Four liquid lines, each 2.5 mm across, must cross from behind a robot's tower to its moving arm without kinking or tangling, and the operator must see bubbles in them. The guide is fixed to the arm's right face and travels with it. Measure forward from the tower's front and up from the arm's centre line. The arm offers M4 threads 249.5 and 279.5 mm forward, at heights 58.5 and 70. A post offers two more M4 threads 62 mm forward, at 172.5 and 202.5. The tower is 170 mm deep and its top is at 148. A bundle of leads, 7.5 mm thick at its ties, comes up 9 mm in front of the tower and runs forward from there along the guide's inner edge. A flat 3 mm lid closes the guide's outer side. Line drag and inertia push the rear end sideways with about 3 N. 300 a year.

Seeing bubbles calls for a clear material, and the path is a flat arch, so I rout it from 6 mm cast acrylic. At 300 a year a mould isn't needed.

Four grooves, 4 mm wide and deep, give each 2.5 mm line a channel of its own. They lie 15 mm apart on common centres; the tightest turn has a 24 mm radius, nearly ten line diameters. The lands between them take the fixing and lid screws, so no screw meets a line.

The band is 57 mm wide, from an 18 mm inner to a 75 mm outer radius. Its inner edge passes 11 mm above and behind the tower. The leads stay in front of the tower and take none of that gap.

Behind the post the arch overhangs 271 mm to the middle of its rear leg. 3 N there gives about 4 MPa at the post, across the grooves and screw holes. Before the lid stiffens it, it could sway some 8 mm at the top of that leg and some 18 mm at its foot, where the lines pull and twist the arch too, but nothing stands on that side.

The part in FreeCAD (millimetres):

```python
"""Tube guide, in its place on the arm: x runs to the right and z up from the arm's centre line; y runs backward, with the tower's front at y = 165."""

import math
import FreeCAD as App
import Part
from FreeCAD import Vector

RIGHT = Vector(1, 0, 0)
LEFT = Vector(-1, 0, 0)


def grid(xs, ys, zs):
    """Every point with one of these x, y and z."""
    xs, ys, zs = [v if isinstance(v, (list, tuple)) else [v] for v in (xs, ys, zs)]
    return [Vector(x, y, z) for x in xs for y in ys for z in zs]


def row(middle, pitch, count=2):
    return [middle + (k - (count - 1) / 2) * pitch for k in range(count)]


def shifted(points, by):
    return [p + by for p in points]


CLEAR = {2: 2.4, 2.5: 2.9, 3: 3.4, 4: 4.5, 5: 5.5, 8: 9}
ARM_W = 80
GUIDE_T, GUIDE_LID_T, GUIDE_Y, GUIDE_Z, GUIDE_FOOT_Z = 6, 3, (-53, 328), 141, 40  # the arch turns about these two y, at this z
GUIDE_R, GROOVE_R, GROOVE_W = (18, 75), row(46.5, 15, 4), 4
GUIDE_X, GUIDE_LANDS = ARM_W / 2 + GUIDE_T + GUIDE_LID_T, row(46.5, 30)
GUIDE_SCREWS = grid(GUIDE_X, [GUIDE_Y[0] - r for r in GUIDE_LANDS], (58.5, 70))  # high enough for their tips to clear a belt clamp that travels inside the arm
POST_Y = 103
POST_TOP_SCREWS = grid(ARM_W / 2, POST_Y, [GUIDE_Z + r for r in GUIDE_LANDS])
GUIDE_LID_SCREWS = (grid(GUIDE_X, (-47, 75, 197, 320), [GUIDE_Z + r for r in GUIDE_LANDS]) + grid(GUIDE_X, [GUIDE_Y[1] + r for r in GUIDE_LANDS], (50, 135))
                    + grid(GUIDE_X, [GUIDE_Y[0] - r for r in GUIDE_LANDS], 135))


def drill(points, way, d, depth):
    return [Part.makeCylinder(d / 2, depth, p, way) for p in points]


def about(size, middle=0):
    return (middle - size / 2, middle + size / 2)


def arch(span, inner, outer, foot=GUIDE_FOOT_Z):
    """An arch between two radii, extruded along x between two values."""
    (y0, y1), z = GUIDE_Y, GUIDE_Z
    x = span[0]

    def line(a, b):
        return Part.LineSegment(Vector(x, *a), Vector(x, *b)).toShape()

    def bend(y, r, side):
        """A quarter turn from the leg on this side to the top."""
        c = r * math.sqrt(0.5)
        return Part.Arc(Vector(x, y + side * r, z), Vector(x, y + side * c, z + c), Vector(x, y, z + r)).toShape()

    edges = [
        line((y0 - outer, foot), (y0 - outer, z)),
        bend(y0, outer, -1),
        line((y0, z + outer), (y1, z + outer)),
        bend(y1, outer, 1),
        line((y1 + outer, z), (y1 + outer, foot)),
        line((y1 + outer, foot), (y1 + inner, foot)),
        line((y1 + inner, foot), (y1 + inner, z)),
        bend(y1, inner, 1),
        line((y1, z + inner), (y0, z + inner)),
        bend(y0, inner, -1),
        line((y0 - inner, z), (y0 - inner, foot)),
        line((y0 - inner, foot), (y0 - outer, foot)),
    ]
    return Part.Face(Part.Wire(edges)).extrude(RIGHT * (span[1] - span[0]))


x = ARM_W / 2 + GUIDE_T
guide = arch((ARM_W / 2, x), *GUIDE_R)
for r in GROOVE_R:
    guide = guide.cut(arch((x - GROOVE_W, x), *about(GROOVE_W, r)))
holes = drill(shifted(GUIDE_SCREWS, LEFT * GUIDE_LID_T) + shifted(POST_TOP_SCREWS, RIGHT * GUIDE_T), LEFT, CLEAR[4], GUIDE_T)
holes += drill(shifted(GUIDE_LID_SCREWS, LEFT * GUIDE_LID_T), LEFT, 2.5, GUIDE_T)
guide = guide.cut(holes)

result = guide.removeSplitter()
Part.show(result)
```
